- Job: hold a small camera so that the user can tilt it by hand and take it out without tools.
- Datum: middle of the camera's rear face; y up, z toward the view.
- Camera: 60 x 42 mm at the rear and 25 mm deep, corners of 4 mm, about 35 g. Its sides taper by 1 degree toward the front. Its lens ring, 20 mm across, stands out in front at (14, 5). Both ends must stay open over the middle 14 mm of height, for a plug and a memory card.
- Pivot: an M3 screw along x, at y = 28.15, z = 4. The neighbour's lug fills the side x < 0, up to x = 0.
- A fixed flat lies 7 mm above the pivot, level when the camera is level. The tilt must end there at 0 and at 60 degrees down.
- Friction at the pivot: 0.05 N m.
- Landing shocks of 3 g, 0 to 40 °C.
- One per craft, 200,000 a year.

The camera has to go in and out by hand, so the cradle is a springy ABS frame, injection moulded. The camera enters from behind, with 0.2 mm of play, and stops against lips along the upper and lower edges of the front. Two barbs, 8 mm wide, then snap behind its rear edge by 0.65 mm a side. They sit on a 5 mm deep rear frame that bows out as the camera passes. At 3 g the camera pulls with only 1 N.

The walls are 1.6 mm. Ends, front and bottom are cut away, which frees lens, plug and card.

A lug on top, 2.4 mm thick at the pivot, carries an eye 8 mm across and 3 mm long, with a 3.2 mm hole. Its rim is rounded to turn 0.4 mm clear of the fixed flat, and ends in two noses that land on it at 0 and 60 degrees. The stops thus need no extra piece. The eye stands 0.3 mm proud, so that the friction faces meet flat.

The model, in build123d:

```python
"""Camera cradle. The origin lies 7 mm in front of the middle of the camera's rear face, so z is 7 less here than in the brief."""

import math
from build123d import *

def polar(radius, angle, x=0.0):
    return x + radius * math.cos(math.radians(angle)), radius * math.sin(math.radians(angle))


def tan(angle):
    return math.tan(math.radians(angle))


SEAM_Z = 143
BELLY = -46
CAMERA = (60, 42, 25)
CAMERA_BACK = 7
CAMERA_R = 4
CAMERA_Y = 12
CAMERA_Z = 47
CRADLE_WALL, CRADLE_PLAY, CRADLE_BAR, CRADLE_BARB = 1.6, 0.2, 5, 0.65
MOUNT_T = 1.6
MOUNT_DROP = 3.4
MOUNT_PLAY = 0.25
DAMPER_H = 8
MOUNT_Z = SEAM_Z + BELLY - MOUNT_PLAY
HANGER_Z = MOUNT_Z - MOUNT_T - MOUNT_DROP - DAMPER_H
PIVOT_Y, PIVOT_DROP, LUG_T, EYE_D, PIVOT_HOLE, TILT = 9, 7, 3, 8, 3.2, 60
PIVOT_Z = HANGER_Z - MOUNT_T - PIVOT_DROP


def pad(x, y, length, width, tip, root, radius=0.0, draft=1.0, angle=0.0, edge=0.0):
    """A block, length x width at the height tip, that thickens toward root; radius rounds its corners, edge the rim of its tip."""
    high = abs(root - tip)
    grow = high * tan(draft)
    with BuildPart() as block:
        with BuildSketch():
            if radius == width / 2:
                SlotOverall(length + 2 * grow, width + 2 * grow)
            elif radius:
                RectangleRounded(length + 2 * grow, width + 2 * grow, radius + grow)
            else:
                Rectangle(length + 2 * grow, width + 2 * grow)
        extrude(amount=high, taper=draft)
        if edge:
            fillet(block.edges().group_by(Axis.Z)[-1], edge)
    return block.part.solid().rotate(Axis.X, 0 if tip > root else 180).rotate(Axis.Z, angle).translate((x, y, root))


def prism(plane, corners, start, end):
    """A polygon on a plane, drawn out from start to end along the plane's normal."""
    with BuildPart() as block:
        with BuildSketch(plane.offset(start)):
            Polygon(*corners, align=None)
        extrude(amount=end - start, dir=plane.z_dir)
    return block.part.solid()


def lug_cheeks(root, tip):
    """A lug's thickness, drafted from the height root to tip. The eye stands proud of it on both sides."""
    low, high, lean = 0.2, LUG_T - 0.2, abs(tip - root) * tan(0.6)
    return prism(Plane.XZ, [(low, root), (high, root), (high - lean, tip), (low + lean, tip)], -60, 60)


def along_x(d, y, z, start=0, end=LUG_T):
    with BuildPart() as rod:
        with BuildSketch(Plane.YZ.offset(start)):
            with Locations((y, z)):
                Circle(d / 2)
        extrude(amount=end - start)
    return rod.part.solid()


def camera_box(grow, tip, root, edge=0.0):
    """The case's outline, wider by grow, drafted from the height root toward tip."""
    grow -= (tip + CAMERA_BACK) * tan(1)
    return pad(0, 0, CAMERA[0] + 2 * grow, CAMERA[1] + 2 * grow, tip, root, CAMERA_R + grow, edge=edge)


CAMERA_FRONT = CAMERA[2] - CAMERA_BACK
CRADLE_REAR = -CAMERA_BACK - 0.1 - CRADLE_BAR
CRADLE_PIVOT = (PIVOT_Z - CAMERA_Z, PIVOT_Y - CAMERA_Y)  # y, z


def cradle_lug():
    """The lug's side view (y, z); its two noses meet the fixed flat above the pivot at the ends of the tilt."""
    (y, z), roof = CRADLE_PIVOT, CAMERA[1] / 2 + 0.8
    nose, reach = math.degrees(math.atan2(4.5, PIVOT_DROP)), math.hypot(4.5, PIVOT_DROP)
    rim = [polar(reach, nose), *(polar(PIVOT_DROP - 0.4, -TILT * k / 4) for k in range(5)), polar(reach, -nose - TILT)]
    return [(roof, z + 10), *((y + a, z + b) for a, b in rim), (roof, CRADLE_REAR)]


def cradle_room():
    return camera_box(CRADLE_PLAY, CAMERA_FRONT + CRADLE_PLAY, CRADLE_REAR)


def cradle_windows():
    """The open sides, bottom and front."""
    front, (w, h, _) = CAMERA_FRONT + 4, CAMERA
    sides = [pad(side * (w / 2 + 2), 0, 6, h - 10, -CAMERA_BACK - 0.1, front) for side in (1, -1)]
    return [*sides, pad(0, -h / 2 - 3, w - 16, 6, -CAMERA_BACK, front), pad(0, 0, w - 6, h - 6, CAMERA_FRONT, front, 1),
            pad(0, 0, w, h - 10, CAMERA_FRONT - 1, front)]


def cradle_barbs():
    x, z = CAMERA[0] / 2, -CAMERA_BACK - 0.1
    barb = prism(Plane.XZ, [(x + 1, z), (x - CRADLE_BARB, z), (x - CRADLE_BARB, z - 0.6), (x + 0.5, CRADLE_REAR), (x + 1, CRADLE_REAR)], -4, 4)
    return [barb, barb.mirror(Plane.YZ)]


with BuildPart() as cradle:
    add(camera_box(CRADLE_PLAY + CRADLE_WALL, CAMERA_FRONT + CRADLE_PLAY + CRADLE_WALL, CRADLE_REAR))
    add([prism(Plane.YZ, cradle_lug(), 0, LUG_T) & lug_cheeks(CRADLE_REAR, CAMERA_FRONT), along_x(EYE_D, *CRADLE_PIVOT)])
    add([cradle_room(), *cradle_windows()], mode=Mode.SUBTRACT)
    add(cradle_barbs())
    add(along_x(PIVOT_HOLE, *CRADLE_PIVOT), mode=Mode.SUBTRACT)

result = cradle.part
```
